Two belt drives run in the open side of a robot's upper arm, and this part shuts them in against dust, splashes and fingers. It sits on a flat rim 5 mm wide, over a gasket 0.8 mm thick when fitted. From the shoulder axis (x forward, z towards the elbow, mm), the rim follows R78 about (0, 0), R64 about (0, 395), front hollows of R60 about (86, 135) and (86, 265), and back bows of R330 about (242, 262) and R220 about (132, 72), joined by tangents; M4 threads 9 mm deep, in bosses 11 mm across that are flush with the rim, lie at (63, −35), (22, 124), (22, 277), (52, 423), (−59, 388), (−81.5, 288), (−83, 135) and (−73.5, 11). Belts and shaft ends reach 14.2 mm above the part's seat, always more than 20 mm inside the edge, and 300 are needed a year.

The cover must clear moving belts, press a gasket evenly and keep fingers out. A curved shell of this size suits sand casting in A356 at 300 a year; a pressing tool would cost far more than a pattern.

- The top is 22 mm high in the middle and falls to about 15 mm at the edge. With a 3.2 mm wall, 18.8 mm is free inside, 4.6 mm above the highest shaft end.
- The sides have 3 degrees of draft. The crown is blended with R150 and the outer edge with R7.
- The rim is 5 mm wide, like its seat, and is cast with 2 mm of stock and milled flat.
- Eight notches, 9 mm wide, run out over the edge. Their floors lie 4.2 mm above the seat, so M4 × 12 screws get 7 mm of thread and their heads stay below the surface. The notches also let water run off.

The model, in CadQuery:

```python
"""Far arm cover. x and z run from the shoulder axis; y = 0 is the arm's middle plane, so the cover's seat lies at y = 90.8 and its top looks along +y."""

import math
import cadquery as cq

ARM = 395  # from the shoulder axis to the elbow axis
DRAFT = 1  # degrees
STOCK = 2  # on faces that are machined
SQUEEZED = 0.8
CLEAR = {3: 3.4, 4: 4.5, 5: 5.5, 6: 6.6}
DRUM_R = 78
ARM_HALF = 90
ELBOW_R, ARM_FRONT, ARM_BACK, RIM = 64, 26, -88, 5
WAIST, WAIST_R = (135, 265), 60  # the hollow of the front edge
BOW = ((262, 330), (72, 220))  # where the back's two bows begin, and their radii
COVER_H, COVER_SIDE, COVER_EDGE, COVER_FLAT, COVER_BOW = 22, 15, 7, 50, 150  # height at middle and edge, edge radius, width and radius of the crown
COVER_WALL, COVER_SEAT, COVER_NOTCH = 3.2, 95, 9
ARM_SCREWS = [(63, -35), (22, 124), (22, 277), (52, 423), (-59, 388), (-81.5, 288), (-83, 135), (-73.5, 11)]
TAN = math.tan(math.radians(DRAFT))
UP = cq.Vector(0, 1, 0)


def beside(y):
    """A workplane across the arm at height y; its normal looks along -y."""
    return cq.Workplane("XZ", origin=(0, y, 0))


def band(workplane, circles):
    """A band laid anticlockwise round circles (x, y, r); a negative r is a hollow."""
    circles = [(cq.Vector(x, y), r) for x, y, r in circles]
    runs = []
    for (a, ra), (b, rb) in zip(circles, circles[1:] + circles[:1]):
        along = (b - a).normalized()
        cosine = (ra - rb) / (b - a).Length
        normal = along * cosine + along.cross(cq.Vector(0, 0, 1)) * math.sqrt(1 - cosine**2)
        runs.append((a + normal * ra, b + normal * rb))
    outline = workplane.moveTo(runs[0][0].x, runs[0][0].y)
    for (_, end), (start, _) in zip(runs, runs[1:] + runs[:1]):
        outline = outline.lineTo(end.x, end.y)
        if (start - end).Length > 1e-6:
            outline = outline.tangentArcPoint((start.x, start.y), relative=False)
    return outline.close()


def rounded(workplane, corners):
    """The outline through corners (x, y) or (x, y, radius), anticlockwise."""
    circles = []
    for before, here, after in zip(corners[-1:] + corners, corners, corners[1:] + corners[:1]):
        p, r = cq.Vector(*here[:2]), here[2] if len(here) > 2 else 0
        a = (p - cq.Vector(*before[:2])).normalized()
        b = (cq.Vector(*after[:2]) - p).normalized()
        mitre = (a + b).cross(cq.Vector(0, 0, 1)) * (1 / (1 + a.dot(b)))
        centre = p - mitre * r
        circles.append((centre.x, centre.y, r))
    return band(workplane, circles)


def arm_outline(y, grow=0):
    waist = [(ARM_FRONT + WAIST_R, z, -WAIST_R) for z in WAIST]
    bows = [(ARM_BACK + r, z, r) for z, r in BOW]
    circles = [(0, 0, DRUM_R), *waist, (0, ARM, ELBOW_R), *bows]
    return band(beside(y), [(x, z, r + grow) for x, z, r in circles])


COVER_Y = ARM_HALF + SQUEEZED


def crown(wall, rim, low):
    """A cover's section, swept round the arm's outline, and its flat middle."""
    top, side = COVER_H - wall, COVER_SIDE - wall
    section = [
        (rim, low),
        (COVER_FLAT + 2, low),
        (COVER_FLAT + 2, top),
        (COVER_FLAT / 2 + 6, top, COVER_BOW - wall),
        (rim + 3 * TAN * (side - low), side, COVER_EDGE - wall),
    ]
    path = arm_outline(COVER_Y)
    inward = path.val().tangentAt(0).cross(UP)
    across = cq.Plane(origin=path.val().positionAt(0), xDir=inward, normal=inward.cross(UP))
    middle = arm_outline(COVER_Y + low, -COVER_FLAT).extrude(low - top)
    return rounded(cq.Workplane(across), section).sweep(path, transition="transformed").union(middle)


def notches():
    """Each cover screw's recess, and the way out from it over the edge."""
    rim = arm_outline(0, COVER_NOTCH / 2).val().Edges()
    ways = []
    for x, z in ARM_SCREWS:
        spot = cq.Vector(x, 0, z)
        edge = min(rim, key=lambda e: e.distance(cq.Vertex.makeVertex(x, 0, z)))
        if edge.geomType() == "CIRCLE":
            centre = edge.arcCenter()
            out = centre + (spot - centre).normalized() * edge.radius()
        else:
            start, along = edge.startPoint(), edge.tangentAt(0)
            out = start + along * (spot - start).dot(along)
        ways.append(((x, z), (out.x, out.z)))
    return ways


def arm_cover_room():
    room = crown(COVER_WALL, RIM, -STOCK - 1)
    for x, z in ARM_SCREWS:
        boss = cq.Solid.makeCone(
            COVER_NOTCH / 2 + 2.5,
            COVER_NOTCH / 2 + 3.5,
            COVER_H + 4,
            pnt=cq.Vector(x, COVER_Y - STOCK - 2, z),
            dir=UP,
        )
        room = room.cut(cq.Workplane(obj=boss))
    return room


def make_far_arm_cover():
    cover = crown(0, 0, -STOCK).cut(arm_cover_room())
    cover = cover.cut(beside(COVER_Y).rect(1200, 1200).extrude(2 * STOCK))
    for a, b in notches():
        notch = band(beside(COVER_SEAT), [(*a, COVER_NOTCH / 2), (*b, COVER_NOTCH / 2)])
        cover = cover.cut(notch.extrude(COVER_SEAT - COVER_Y - COVER_H))
    # screw holes
    holes = beside(COVER_SEAT).pushPoints(ARM_SCREWS).circle(CLEAR[4] / 2).extrude(COVER_SEAT - COVER_Y)
    return cover.cut(holes)


result = make_far_arm_cover()
```
